A servo motor's stator core is a 60 mm long stack of 120 equal sheets. It carries the coils' flux and hands the motor's torque to the housing.

- Housing: plain 122.0 mm aluminium bore. The stack must centre itself there and still grip with both at 110 °C.
- Rotor: 74.6 mm over its bandage, eight poles, up to 2,000 rpm.
- Winding: twelve coils, one round each tooth, of 60 turns of 0.8 mm wire. A needle lays them and needs a 2.6 mm lane between neighbours. The slots get a 0.3 mm liner.
- Flux: 0.97 mWb a tooth.
- Winding and shrinking fixtures clock the stack by a key 4 mm wide, reaching in 2 mm.
- Torque: 21.6 Nm peak.
- Quantity: 1,200,000 sheets a year.

At 1.2 million a year this is work for a progressive die. Eight poles at 2,000 rpm give 133 Hz, low enough for 0.5 mm M400-50A sheet.

Teeth are 11 mm wide: 0.97 mWb / (11 x 60 mm²) = 1.47 T, short of hard saturation. Neighbouring teeth peak a third of a cycle apart, so the yoke between them carries up to 1/√3 of that flux, 0.56 mWb, through at least 7.2 mm, at about 1.3 T. What is left between the teeth holds 60 turns and the needle's lane.

The 76 mm bore leaves a 0.7 mm air gap. Slot mouths are 3 mm, so that the needle gets through.

The outside is 122.2 mm, for 0.2 mm of interference. Aluminium outgrows steel by about 0.13 mm at 110 °C, so 0.07 mm of grip remains.

The clocking notch lies behind a tooth. There, 7.8 mm stays between it and the nearest slot corner, so it doesn't narrow the flux path.

The part in CadQuery (millimetres):

```python
"""Stator lamination."""

import math
import cadquery as cq

SHEET = 0.5
SLOTS = 12
STATOR_D = 122
STATOR_BORE = 76
SHRINK = 0.2
STACK_NOTCH = (4, 2)  # clocks the stack in the winding and shrinking fixtures
TOOTH_W, TOOTH_FROM, TOOTH_TO, SLOT_MOUTH = 11, 41, 52, 3


def polar(r, angle):
    return (r * math.cos(math.radians(angle)), r * math.sin(math.radians(angle)))


def turned(x, y, angle):
    c, s = polar(1, angle)
    return (x * c - y * s, x * s + y * c)


def slot_corners(k=0):
    """The slot between tooth k and the next, from one side of its mouth round to the other."""
    half = 180 / SLOTS
    mouth, lip = SLOT_MOUTH / 2, STATOR_BORE / 2 + 1.2
    flank = [turned(u, TOOTH_W / 2, -half) for u in (TOOTH_FROM, TOOTH_TO)]
    side = [(STATOR_BORE / 2 - 1, -mouth), (lip, -mouth), *flank]
    points = side + [(TOOTH_TO / math.cos(math.radians(half)), 0)] + [(x, -y) for x, y in reversed(side)]
    return [turned(x, y, half + 2 * half * k) for x, y in points]


def notch_corners():
    """The notch behind the top tooth."""
    x, y = STACK_NOTCH[0] / 2, STATOR_D / 2 - STACK_NOTCH[1]
    return [(-x, y), (x, y), (x, STATOR_D / 2 + 0.5), (-x, STATOR_D / 2 + 0.5)]


sheet = (
    cq.Workplane("XY")
    .circle((STATOR_D + SHRINK) / 2)
    .circle(STATOR_BORE / 2)
    .extrude(SHEET)
)
for k in range(SLOTS):
    sheet = sheet.cut(cq.Workplane("XY").polyline(slot_corners(k)).close().extrude(SHEET))

result = sheet.cut(cq.Workplane("XY").polyline(notch_corners()).close().extrude(SHEET))
```
